- What it does: spreads the light of an LED strip evenly round the front of a 92 mm fan, and forms the front half of the air duct.
- Datum: the fan's middle plane and axis. The front face is at 12.5 mm.
- Frame: a round seat, 92.2 mm in diameter, open to the front, with a shoulder at 4 mm. Four windows on the diagonals, from 4.15 to 5.95 mm, take barbs 3 mm wide.
- LED strip: inside the frame at 43 to 44.2 mm radius, within 2 mm of the middle plane, shining inward.
- Blades sweep a 79 mm circle. The rear half of the duct begins at the middle plane.
- It goes in by hand push, without glue, at up to 70 °C.
- 200,000 a year.

Light has to pass through and barbs have to flex, so the material is milky polycarbonate. The shape is a channel, open to the back, that comes out of a plain two-plate mould.

The inner wall, 1.5 mm thick with an 80.4 mm bore, is the duct. It reaches to 0.1 mm from the middle plane, so it also covers the front half of the strip and glows. It clears the blades' circle by 0.7 mm. The outer wall is 92 mm in diameter, 0.1 mm a side inside the seat, and stops on the shoulder at 4 mm. A 1.5 mm front joins them, with rounded edges.

Four barbs at 45 degrees stand 0.55 mm out from the outer wall, so they catch about 0.45 mm behind the seat. Their sloped lead lets the rim be pushed home, with 0.15 mm of play in the windows. The walls lean slightly for release.

The model, in CadQuery:

```python
"""Front rim."""

import cadquery as cq

FAN_W = 92
FAN_T = 25
FAN_R = FAN_W / 2
WALL, PLAY = 1.5, 0.1
BAND_W = 8
BORE_R = 40.2
BARB_W = 3
BARB_H = 1.8
BARB_OUT = 0.55


def turned(profile, rounds=(), radius=0):
    """A body of revolution about z; the corners listed in rounds take the radius."""
    body = cq.Workplane("XZ").polyline(profile).close().revolve(360, (0, 0, 0), (0, 1, 0))
    if not rounds:
        return body
    corners = [profile[k] for k in rounds]
    return (
        body.edges("%CIRCLE")
        .filter(lambda e: any(abs(e.radius() - r) < 0.01 and abs(e.Center().z - z) < 0.01 for r, z in corners))
        .fillet(radius)
    )


edge, face = BAND_W / 2, FAN_T / 2
crest, floor, lean = edge + BARB_H, face - WALL, 0.15
barb = (
    cq.Workplane("XZ")
    .polyline([(FAN_R - 1, edge), (FAN_R - PLAY, edge), (FAN_R + BARB_OUT, crest - 0.4), (FAN_R + BARB_OUT, crest), (FAN_R - 1, crest)])
    .close()
    .extrude(BARB_W / 2, both=True)
)
rim = turned([(BORE_R, PLAY), (BORE_R + WALL, PLAY), (BORE_R + WALL + lean, floor), (FAN_R - WALL - lean, floor), (FAN_R - WALL, edge),
              (FAN_R, edge), (FAN_R, crest), (FAN_R - lean, face), (BORE_R + lean, face)], [2, 3, 7, 8], 1.1)
for angle in (45, 135, 225, 315):
    rim = rim.union(barb.rotate((0, 0, 0), (0, 0, 1), angle))

result = rim
```
